Job: close the short ends of a table frame under the top, two per cart, 600 a year. One piece should serve both ends, turned round.

Datum: middle of the rail, underside of the table top, seen from outside the cart. It bolts to the inner faces of two legs by one M6 each, 307 mm either side and 50 mm down. The long rails' top flanges, 3 mm thick, occupy everything from 279 mm outward at the top. The long sides' webs begin at 326 mm. The top has a row of 16 mm bores along the rail, 31 mm in from its outer face, which must stay open underneath.

At one end a push handle bolts on with two M8 at ±150, 60 mm down; expect 300 N on it. At the other end a tool board lies against the rail's inner face and is held by two M6: one of its own, 220 mm to the left and 58 mm down, and the left leg's, which passes through it too.

This is 3 mm S235, laser-cut and bent once into an angle: a 98 mm web and an 18 mm flange that stiffens its upper edge under the top.

The flange is 556 mm long, so it ends 1 mm short of the long rails' flanges. The web has to reach the leg screws at 307 mm, so it runs on to 646 mm overall. Those tabs start 12 mm below the top, which lets the bend end at a free edge. They stop 3 mm short of the long sides' webs.

Both ends get all the holes: 6.6 mm for the legs and the tool board, 9 mm for the handle. A few stay unused, and in return there is one part number. The handle's 300 N is shared by two M8 screws, 150 N each in a straight pull at its middle.

CAD program (build123d, mm):

```python
"""End rail, drawn where it stands at the handle's end of the cart: z = 0 is the floor, and the underside of the table top lies at z = 898.
The rail's outer face lies at x = -556 and its middle at y = 0; left, seen from outside, is +y."""

from build123d import *

CLEAR = {2.5: 2.9, 3: 3.4, 4: 4.5, 5: 5.5, 6: 6.6, 8: 9, 12: 13, 16: 17}
TOP = (1200, 750, 16)
TOP_Z = 914
FRAME_X, FRAME_Y, FRAME_TOP = 560, 333, TOP_Z - TOP[2]
LEG_T = 4
SHEET, RAIL_H, RAIL_FLANGE = 3, 98, 50
INNER_X, INNER_Y = FRAME_X - LEG_T, FRAME_Y - LEG_T
TRAY_Z = 155
DIVIDER_X = -38
PEG_Y = -195
PEG_Z = (282, 860)
HANDLE_SPAN = 270
HANDLE_Z = 838
HANDLE_BRACKET = 30
DOWN = (Align.CENTER, Align.CENTER, Align.MAX)


def outline(*corners, plane=Plane.XY):
    """A sketch through corners (u, v); a third entry such as "C0.5" or "R6" chamfers or rounds that corner."""
    with BuildSketch(plane) as sketch:
        with BuildLine():
            Polyline(*[c[:2] for c in corners], close=True)
        make_face()
        for u, v, edge in (c for c in corners if len(c) == 3):
            corner = sketch.vertices().sort_by_distance((u, v, 0))[0]
            (chamfer if edge[0] == "C" else fillet)(corner, float(edge[1:]))
    return sketch.sketch


def folded(points, t, r, plane):
    """The section of a sheet t thick that lies left of the line through points, with bends of inside radius r."""
    p = [Vector(q) for q in points]
    ways = [(b - a).normalized() for a, b in zip(p, p[1:])]
    near, far = [], []
    for point, before, after in zip(p, [ways[0], *ways], [*ways, ways[-1]]):
        shift = (before + after).rotate(Axis.Z, 90) * (t / (1 + before.dot(after)))
        turn = before.cross(after).Z
        radii = [[], []] if abs(turn) < 1e-9 else [[f"R{r + t}"], [f"R{r}"]][::1 if turn > 0 else -1]
        near.append((point.X, point.Y, *radii[0]))
        far.append((point.X + shift.X, point.Y + shift.Y, *radii[1]))
    return outline(*near, *far[::-1], plane=plane)


SIDES = (-1, 1)
TURNED_ROUND = Rot(0, 0, 180)


def on_front(x, z, y=-FRAME_Y):
    return Pos(x, y, z) * Rot(90, 0, 0)


def on_end(x, y, z, way):
    return Pos(x, y, z) * Rot(0, 90 * way, 0)


def both_sides(seats):
    return [turn * seat for turn in (Pos(), TURNED_ROUND) for seat in seats]


SILL_Z = TRAY_Z + 30
LEG_SCREWS = both_sides([on_front(side * (FRAME_X - x), z) for side in SIDES
                         for x, z in ((58, FRAME_TOP - 25), (28, FRAME_TOP - 55), (58, FRAME_TOP - 85), (28, SILL_Z), (58, SILL_Z))]
                        + [on_end(side * FRAME_X, 26 - FRAME_Y, z, side) for side in SIDES for z in (FRAME_TOP - 50, SILL_Z)])
PEG_SCREWS = [*[on_end(DIVIDER_X, PEG_Y - 60, z, -1) for z in (530, 760)], on_end(INNER_X, PEG_Y - 25, PEG_Z[1] - 20, 1)]
HANDLE_SCREWS = [on_end(SHEET - INNER_X, side * (HANDLE_SPAN + HANDLE_BRACKET) / 2, HANDLE_Z, 1) for side in SIDES]

low = FRAME_TOP - RAIL_H
with BuildPart() as rail:
    extrude(folded([(18 - INNER_X, FRAME_TOP), (-INNER_X, FRAME_TOP), (-INNER_X, low)], SHEET, SHEET, Plane.XZ), amount=INNER_Y - RAIL_FLANGE - 1,
            both=True)
    with Locations((-INNER_X, 0, low)):
        Box(SHEET, 2 * INNER_Y - 12, RAIL_H - 12, align=(Align.MIN, Align.CENTER, Align.MIN))
    for seats, d in ((LEG_SCREWS + both_sides(PEG_SCREWS), CLEAR[6]), (HANDLE_SCREWS, CLEAR[8])):
        with Locations(*seats):
            Cylinder(d / 2, 8, align=DOWN, mode=Mode.SUBTRACT)

result = rail.part
```
